Gloved hands open and close this cap on a centrifuge tube that holds a lift-out filter insert. All heights are from the tube's rim.

- Tube thread: three starts, 1.75 mm pitch, 31.5 mm major, 0.6 mm deep, from 1.45 to 8.7 mm below the rim. The neck under it is 29.7 mm across.
- With the insert in, the cap closes on a flange 29.5 mm across, 4 mm above the rim. A vent groove in the flange's top, 1 mm wide and 0.9 mm deep, lets the air that filtrate displaces from the tube pass under the disc into the insert, so this is no tight seal. With the insert out, it seals on the rim itself, also 29.5 mm across.
- A soft disc, 30.3 mm across and 1 mm thick, makes the seal, squeezed by 0.3 mm. The cap must keep hold of it without adhesive.
- Off in two turns at most from either position.
- Neighbouring tubes stand 36 mm apart; the cap's top may be up to 20 mm above the rim.
- 4 to 40 °C, 70% ethanol.
- Yearly need: 2,000,000.

Two closing heights 4 mm apart decide the inside. The threaded bore is long enough to engage one full turn, 5.25 mm, on the flange, and to run 4 mm further down to the rim with 0.35 mm to spare. From there it comes off in about 1.8 turns.

HDPE is tough, resists ethanol and gives enough to strip off the core over the bead that retains the disc. That bead narrows the pocket's entry to 29.7 mm, and the 29.5 mm flange and rim still pass through it. The pocket is 30.3 mm across, the same as the thread's crests, so the core can unscrew past them.

The cap is injection moulded, gated in the top. It is 13.5 mm high with a 1.3 mm roof. Its widest place, the band at the mouth, is 34.9 mm, inside the 36 mm pitch. For gloved fingers there are 78 ribs, parted by flutes 0.25 mm deep that run along the mould's pull.

The model, in CadQuery:

```python
"""Cap, with z = 0 at its open mouth: 7.5 mm below the tube's rim with the insert in, 11.5 mm with it out.
LENGTH, CAP_Z and LINER_Z are heights from the tube's tip, with the insert in."""

import cadquery as cq

LENGTH = 121
ROOT_R = 0.3  # inside corners
THREAD_D = 31.5
THREAD_DEPTH = 0.6
CAP_H, CAP_D, CAP_TOP_D, CAP_EDGE, BAND_D, BAND_H = 13.5, 34.5, 34.2, 2, 34.9, 1
RIBS, FLUTE_R, FLUTE_DEPTH = 78, 0.5, 0.25
CAP_ROOF, CAP_MOUTH_D, CAP_LEAD = 1.3, 32.7, 0.8
LINER_T = 1
BEAD_D, BEAD_H = 29.7, 0.8  # the ring that keeps the liner in
CAP_Z = LENGTH - CAP_H
LINER_Z = LENGTH - CAP_ROOF - LINER_T
LINER_D = THREAD_D - 2 * THREAD_DEPTH  # also its pocket, whose core passes the thread's crests as it unscrews

bead = LINER_Z - CAP_Z
cap = (
    cq.Workplane("XZ")
    .polyline([
        (CAP_MOUTH_D / 2, 0), (BAND_D / 2, 0), (BAND_D / 2 - 0.05, BAND_H), (CAP_D / 2, BAND_H),
        (CAP_TOP_D / 2, CAP_H), (0, CAP_H), (0, CAP_H - CAP_ROOF), (LINER_D / 2, CAP_H - CAP_ROOF),
        (LINER_D / 2, bead), (BEAD_D / 2, bead - BEAD_H / 4), (THREAD_D / 2, bead - BEAD_H),
        (THREAD_D / 2, CAP_LEAD),
    ])
    .close()
    .revolve(360, (0, 0, 0), (0, 1, 0))
    .faces(">Z").edges().fillet(CAP_EDGE)
    .edges(cq.selectors.NearestToPointSelector((0, 0, CAP_H - CAP_ROOF))).fillet(ROOT_R)
)

# The flutes between the grip ribs run out in the rounded edge
flute = cq.Solid.makeCone(FLUTE_R, FLUTE_R + (CAP_D - CAP_TOP_D) / 2, CAP_H - BAND_H)
flutes = (
    cq.Workplane("XY", origin=(0, 0, BAND_H))
    .polarArray(CAP_D / 2 + FLUTE_R - FLUTE_DEPTH, 0, 360, RIBS)
    .eachpoint(lambda loc: flute.moved(loc))
)

result = cap.cut(flutes)
```
